To find its prism, a surveying telescope sends out a laser fan and watches for the echo; a guide light shines beside them. One holder carries all three. Origin: sight line crossing the tilting axis; -y forward, z up.

- Units to hold: guide light 10 mm across, fan laser 8 mm, receiver 16 mm. Each is 17 mm long, put in from behind, with a flange 2 mm larger that seats on the rear.
- In front of the receiver goes a lens 19 mm wide, 20 mm high and 4.5 mm deep.
- The three must look forward, parallel to each other, through an opening 41.9 x 21.4 mm centred on x = 0, z = 51.3.
- It stands at z = 30.5 on two M2.5 threads at (±25, -32).
- Room, under a cover that goes on later: y from -48 to -23 for the holder and lens, up to z = 66; 58 mm wide below z = 36, and above it 48 mm in front of y = -40 and 60 mm behind.
- Enclosed, -20 to 50 °C. 2,000 a year.

Parallel beams matter most, so all three seats go into one solid block and are reamed in one set-up. I mill it from 6061 bar. Sheet brackets would be lighter, but each would bring its own angle. The block weighs about 56 g.

It is 18 mm deep, 1 mm more than the units, so their front ends stay behind the face that carries the lens. The receiver's lens is largest and sits right of centre at (11.5, 51). The fan laser goes beside it at (-3.5, 52) and the guide light at (-15, 46). That leaves 3 mm of metal between laser and receiver, 4 mm between laser and guide light, and 2 mm at the thinnest side wall.

The upper part is 44 mm wide and ends at z = 63. The foot spreads to 57 mm and is 4 mm thick, which puts the M2.5 heads beside the block, where a driver comes straight down on them. Black anodising keeps stray light down.

The part in CadQuery (millimetres):

```python
"""Search block."""

import cadquery as cq

SIDES = (1, -1)
CLEAR = {1.6: 1.8, 2: 2.4, 2.2: 2.6, 2.5: 2.9, 2.9: 3.3, 3: 3.4}  # clearance holes
BODY = (72, 104, 61)
BODY_Z = BODY[2] / 2
LEDGES = [(s * 25, y) for s in SIDES for y in (-32, -9)]
SEARCH_Y, SEARCH_W, SEARCH_FOOT_W, SEARCH_FOOT, SEARCH_TOP = (-41, -23), 44, 57, 4, 63
SEARCH_BORES = {"guide light": (-15, 46, 10), "fan laser": (-3.5, 52, 8), "fan receiver": (11.5, 51, 16)}  # x, z, d

front, back = SEARCH_Y
depth = back - front
base = cq.Workplane("XY", origin=(0, (front + back) / 2, BODY_Z))
carrier = base.rect(SEARCH_FOOT_W, depth).extrude(SEARCH_FOOT)
carrier = carrier.union(base.rect(SEARCH_W, depth).extrude(SEARCH_TOP - BODY_Z))

for x, z, d in SEARCH_BORES.values():
    carrier = carrier.cut(cq.Workplane("XZ", origin=(x, back, z)).circle(d / 2).extrude(depth))

carrier = carrier.cut(
    cq.Workplane("XY", origin=(0, 0, BODY_Z))
    .pushPoints(LEDGES[::2])
    .circle(CLEAR[2.5] / 2)
    .extrude(SEARCH_FOOT)
)

result = carrier
```
